On top of a robot's levelling mast, one part joins a servo bracket below to a scanner's carrier and a tall upright above, and ten are needed a year. From the centre of the bracket (eight M2.5 clearance holes on a 22 mm circle and an 8 mm centre hole, all reached from below), the carrier's three M3 pillars stand at the centre and 19 mm behind it, 37 mm to either side, and the upright, 40 mm square, is held by M5 screws 68 and 82 mm behind. The upright and what it carries weigh about 0.8 kg with their centre 0.2 m up; track cleats shake the robot at 10.5 Hz, which its sway must stay well above, and four leads of up to 4.5 mm come up 27 mm behind the centre and 16 mm to the left.

Stiffness decides here. A 3 g jolt on the upright gives 24 N, which at 0.2 m up and 75 mm behind bends the plate with about 6.5 N m. On a section 60 x 5 mm that is 26 MPa, so strength is ample.

Sway is what matters, so I take 5 mm 6061 plate. I estimate 21 Hz for the upright with the servo rigid, twice the cleats' rate; this is still to be tested.

The blank is laser-cut, 138 mm long and 60 mm wide. It widens to 90 mm only where the two outer pillars stand, and this wide part also holds the leads' 18 mm grommet hole, so the hole does not weaken the narrow section.

The eight M2.5 holes are tapped in the plate, as their screws come from below. The middle pillar's screw head sits in the bracket's centre hole. The plate is powder coated.

The part in CadQuery (millimetres):

```python
"""Head plate. x points forward, y to the left; the bracket's centre is at x = 50 (POST_X), and the bracket lies against the underside, z = 0."""

import math
import cadquery as cq

CLEAR = {2: 2.4, 2.5: 2.9, 3: 3.4, 4: 4.5, 5: 5.5, 6: 6.6}
SMALL_GROMMET_D = 18
POST_X = 50
PLUG_BOLT = 7
UPRIGHT_X = -25

MAST_SERVO_RING = 11  # radius of the horn's screws
HEAD_T = 5
HEAD_OUTLINE = [(88, 30), (52, 30), (40, 45), (22, 45), (12, 30), (-50, 30)]
HEAD_PILLARS = [(31, -37), (31, 37), (POST_X, 0)]
HEAD_CABLE_HOLE = (23, 16)  # in the plate's wide part


def polar(radius, count, start=0):
    return [(radius * math.cos(a), radius * math.sin(a)) for a in (math.radians(start + 360 * k / count) for k in range(count))]


def both_sides(half):
    """An outline from its half at +y."""
    return [*half, *[(x, -y) for x, y in reversed(half)]]


HEAD_RING = [(POST_X + x, y) for x, y in polar(MAST_SERVO_RING, 8)]
UPRIGHT_BOLTS = [(UPRIGHT_X - PLUG_BOLT, 0), (UPRIGHT_X + PLUG_BOLT, 0)]


def make_head_plate():
    return (
        cq.Workplane("XY")
        .polyline(both_sides(HEAD_OUTLINE))
        .close()
        .extrude(HEAD_T)
        .edges("|Z")
        .fillet(5)
        .faces(">Z")
        .workplane(origin=(0, 0, 0))
        .pushPoints(HEAD_RING)
        .hole(2.5)
        .pushPoints(HEAD_PILLARS)
        .hole(CLEAR[3])
        .pushPoints(UPRIGHT_BOLTS)
        .hole(CLEAR[5])
        .pushPoints([HEAD_CABLE_HOLE])
        .hole(SMALL_GROMMET_D)
    )


result = make_head_plate()
```
